On a robot's moving carriage, a motor cable arrives from above in a 36 mm conduit and has to pass forward over the top edge of a 15 mm aluminium plate. With the datum on that edge at the plate's back face, in line with a stop damper's axis, the conduit's upright fitting stands 60 mm to the left, 51 mm behind and 77 mm above; it has a 48 mm square flange with four M4 screws on a 38 mm square and needs a 30 mm hole, and the cable's grommet fits a 20 mm hole. The plate's edge runs from 100 mm left to 33 mm right, a guide block stands on the plate's back face from 26 mm below the edge downward, the damper swells to 55 mm across in a crash, the conduit whips with up to 50 N at the fitting's top, 55 mm above its base, and 300 are wanted yearly.

The whipping conduit bends the bracket at every stroke, so it is 4 mm S235, laser-cut and folded. This thickness also takes the fitting's M4 threads directly, with more than five turns and no nuts.

The top, 66 × 86 mm, carries the fitting over a 30 mm hole. Its right edge stays 30 mm from the damper's axis, 2.5 mm clear of the swollen damper. A flange 100 mm high comes down at the front and overlaps the plate by 23 mm, where two M5 screws hold it. It ends 3 mm above the guide block.

The grommet's hole sits in this flange above the plate's edge, so the cable goes straight forward. It leaves 36 mm of width: 50 × 95 / (36 × 4² / 6) = 49 MPa. The weakest place is the row of M5 screws, 11 mm below the plate's edge, when the conduit pulls backward. Their 5.5 mm holes leave 45 mm: 50 × 143 / (45 × 4² / 6) = 60 MPa, about a quarter of yield. As this comes at every stroke, fatigue decides: doubled at a hole's edge it is 120 MPa, still under the 180 MPa or so that S235 bears in reversed bending.

Skirts 68 mm deep at the back and left stiffen the top and shield the cable. The right side stays open.

The model, in CadQuery:

```python
"""Conduit bracket.

x runs to the right, y to the back and z up; the brief's datum lies at (4, 81, 123).
"""

import cadquery as cq

BOTH = (-1, 1)
X_BLOCK = dict(height=24, width=34, length=61, under=4.3, across=26, along=26)
LOW_CONDUIT_D = 36
GROMMET_HOLE = 20
X_SEAT = 105
X_PLATE_BACK = X_SEAT - X_BLOCK["height"]
X_PLATE_TOP = 123
BRACKET_X, BRACKET_Z, BRACKET_DEPTH, BRACKET_SHEET, BRACKET_SKIRT = (-92, -26), (100, 200), 86, 4, 68
BRACKET_FITTING, BRACKET_WINDOW = (-56, 132), (-60, 160)
CLEARANCE = {3: 3.4, 4: 4.5, 5: 5.5, 6: 6.6, 8: 9, 16: 17.5}


def corners(a, b):
    return [(i * a, j * b) for i in BOTH for j in BOTH]


BRACKET_SCREWS = [(x, X_PLATE_TOP - 11) for x in (-72, -48)]
CARRIAGE_FITTING_SCREWS = [
    (BRACKET_FITTING[0] + x, BRACKET_FITTING[1] + y)
    for x, y in corners(LOW_CONDUIT_D / 2 + 1, LOW_CONDUIT_D / 2 + 1)
]

t, (left, right), (low, top), front = BRACKET_SHEET, BRACKET_X, BRACKET_Z, X_PLATE_BACK
back, gap = front + BRACKET_DEPTH, 2.5 * BRACKET_SHEET
skirt = top - BRACKET_SKIRT

# Top plate with the front and back walls
channel = (
    cq.Workplane("YZ", origin=(left + gap, 0, 0))
    .polyline([
        (front, low),
        (front, top),
        (back, top),
        (back, skirt),
        (back - t, skirt),
        (back - t, top - t),
        (front + t, top - t),
        (front + t, low),
    ])
    .close()
    .extrude(right - left - gap)
    .edges("|X and >>Z[-2]").fillet(t)
    .edges("|X and >Z").fillet(2 * t)
)

# Left wall, relieved at both ends of its bend
side = (
    cq.Workplane("XZ", origin=(0, back - gap, 0))
    .polyline([
        (left, skirt),
        (left, top),
        (left + gap, top),
        (left + gap, top - t),
        (left + t, top - t),
        (left + t, skirt),
    ])
    .close()
    .extrude(BRACKET_DEPTH - 2 * gap)
    .edges("|Y").edges(">>Z[-2]").edges("<X").fillet(t)
    .edges("|Y and <X and >Z").fillet(2 * t)
)

bracket = channel.union(side)

# Conduit fitting and its threads, in the top plate
bracket = (
    bracket.copyWorkplane(cq.Workplane("XY", origin=(0, 0, top)))
    .pushPoints([BRACKET_FITTING])
    .hole(LOW_CONDUIT_D - 6, t)
    .pushPoints(CARRIAGE_FITTING_SCREWS)
    .hole(4, t)
)

# Grommet and bracket screws, in the front wall
bracket = (
    bracket.copyWorkplane(cq.Workplane("XZ", origin=(0, front, 0)))
    .pushPoints([BRACKET_WINDOW])
    .hole(GROMMET_HOLE, t)
    .pushPoints(BRACKET_SCREWS)
    .hole(CLEARANCE[5], t)
)

result = bracket
```
